At a winding machine's entry, strip runs over a drum between two flanges of 89 mm diameter, and this idle roller lies across the flanges so that the strip can't jump out. It turns on a fixed 8 mm steel pin, parallel to the drum's axis and 57.2 mm from it, between two arms 64 mm apart. Strip moving at up to 1.2 m/s may kick against it with 50 N, its thin insulating coat must not be scratched, nobody will oil it, and one goes into each of 30 machines a year.

No oil and no scratches point to a plastic that runs dry on steel, so the roller is acetal and needs no bearings. On an 8 mm pin, 50 N over 63.6 mm makes 0.1 N/mm². At 1.2 m/s the bore slides at about 0.44 m/s, an easy duty for acetal, and it lasts only while the strip kicks.

The flanges leave 57.2 - 44.5 = 12.7 mm for the radius. I take 11 mm, so a 22 mm roller stands 1.7 mm off their rims: it never drags, and leaves the strip only a narrow gap over a flange.

The length of 63.6 mm leaves 0.4 mm between the arms, and the 8.1 mm bore leaves 0.1 mm on the pin. The wall is 7 mm thick.

It is turned from bar, reamed and parted off, with 0.5 mm chamfers at the rims.

The part in build123d (millimetres):

```python
"""Keeper roller."""

from build123d import *

WAYS = {"+X": (1, 0, 0), "-X": (-1, 0, 0), "+Y": (0, 1, 0), "-Y": (0, -1, 0), "+Z": (0, 0, 1), "-Z": (0, 0, -1)}
CUT = Mode.SUBTRACT


def span(size, middle=0):
    return (middle - size / 2, middle + size / 2)


def mid(pair):
    return (pair[0] + pair[1]) / 2


def extent(pair):
    return pair[1] - pair[0]


ENTRY_GAP = 64
KEEPER_D = 22


def point(axis, level, spot=(0, 0)):
    """The point at level on an axis; spot is (y, z) for X, (x, z) for Y and (x, y) for Z."""
    u, v = spot
    return {"X": (level, u, v), "Y": (u, level, v), "Z": (u, v, level)}[axis]


def facing(way, origin=(0, 0, 0)):
    """A place whose z points that way."""
    return Location(Plane(origin, x_dir=(0, 1, 0) if way[1] == "X" else (1, 0, 0), z_dir=WAYS[way]))


def rounds(axis, d, levels, spots=((0, 0),), mode=Mode.ADD):
    with Locations(*[facing("+" + axis, point(axis, mid(levels), s)) for s in spots]):
        Cylinder(d / 2, abs(extent(levels)), mode=mode)


def bores(axis, d, levels, spots=((0, 0),)):
    rounds(axis, d, levels, spots, CUT)


def turned(axis, outline, spot=(0, 0), mode=Mode.ADD):
    """Revolves a closed outline of (diameter, level) about an axis through spot."""
    origin, along = point(axis, 0, spot), WAYS["+" + axis]
    with BuildSketch(Plane(origin, x_dir=along, z_dir=(1, 0, 0) if axis == "Y" else (0, 1, 0))) as half:
        Polygon(*[(level, d / 2) for d, level in outline], align=None)
    revolve(half.sketch, Axis(origin, along), mode=mode)


def stepped(axis, start, steps, spot=(0, 0), edge=0.5):
    """A shaft of (diameter, end level) steps, with both ends chamfered."""
    outline, level = [], start
    for d, end in steps:
        outline += [(d, level), (d, end)]
        level = end
    first, last = steps[0][0], steps[-1][0]
    turned(axis, [(0, start), (first - 2 * edge, start), (first, start + edge), *outline[1:-1], (last, level - edge), (last - 2 * edge, level), (0, level)], spot)


def sleeve(d, bore, length):
    stepped("X", -length / 2, [(d, length / 2)])
    bores("X", bore, span(length))


with BuildPart() as p:
    sleeve(KEEPER_D, 8.1, ENTRY_GAP - 0.4)

result = p.part
```
